A fibre cord's aramid yarn has to be clamped to a plug's metal tail, and the same part has to hold the cord's jacket. Measured from the shoulder where the tail begins, the tail is 3.4 mm in diameter, knurled, and ends at 5.0 mm; the 3.0 mm jacket starts at 5.4 mm. The first 1.0 mm must stay free for the lip of a rubber boot, which later drops in front of this part and needs an edge to catch on. The boot's bend slots begin at 10.2 mm, and nothing stiff may lie under them. The part has to be slid on over jacket and spread yarn. The yarn carries 44 N, and 400,000 parts are needed yearly.

Closing the part by deformation gives a quick joint with no cure time, so it is a soft aluminium tube, turned from 6061-T4 and deburred, and crimped twice.

As crimped, it runs from 1.0 to 10.0 mm, just short of the boot's slots. The front closes to a 3.4 mm bore over the knurl and traps the yarn along almost 4 mm. Behind the tail it steps down to a 2.7 mm bore, which squeezes the 3.0 mm jacket by 0.3 mm over more than 4 mm.

The wall is 0.35 mm at both diameters, so the outsides are 4.1 and 3.4 mm. The 4.1 mm front edge stands 0.35 mm proud of the tail and gives the boot's lip its catch. Outside, a 0.9 mm cone joins the two diameters.

Before crimping, both bores are 0.5 mm wider. The tail's 3.2 mm then passes over the jacket.

CAD program (CadQuery, mm):

```python
"""SC crimp sleeve. z runs from the plug's nose toward the cord; the shoulder where the metal tail begins is at z = 19.5."""

from math import radians, sqrt, tan
import cadquery as cq

CRIMP_WALL, JACKET_CRIMP_D, CRIMP_CONE = 0.35, 2.7, 0.9  # as crimped
KNURL_D = 3.4
SC_SLEEVE = dict(post=KNURL_D, start=20.5, step=24.9, end=29.5)


def spun(profile):
    """Revolves corners (diameter, z) about the plug's axis."""
    return (
        cq.Workplane("XZ")
        .polyline([(d / 2, z) for d, z in profile])
        .close()
        .revolve(360, (0, 0), (0, 1))
    )


def sleeve_sizes(post, slack):
    """(outside, bore) of a crimp sleeve over its post and over the jacket, while both bores are wider by slack."""
    return [(round(sqrt((d + 2 * CRIMP_WALL) ** 2 - d ** 2 + (d + slack) ** 2), 2), d + slack) for d in (post, JACKET_CRIMP_D)]


def drill_point(d):
    return d / 2 / tan(radians(118 / 2))


def crimp_sleeve(post, start, step, end, slack=0):
    """Crimped twice: its front clamps the yarn on the post, and its tail the jacket. The yarn is not drawn"""
    (front, front_bore), (tail, tail_bore) = sleeve_sizes(post, slack)
    return spun([(front, start), (front, step), (tail, step + CRIMP_CONE), (tail, end),
                 (tail_bore, end), (tail_bore, step + drill_point(front_bore - tail_bore)), (front_bore, step), (front_bore, start)])


slack = 0

result = crimp_sleeve(**SC_SLEEVE, slack=slack)
```
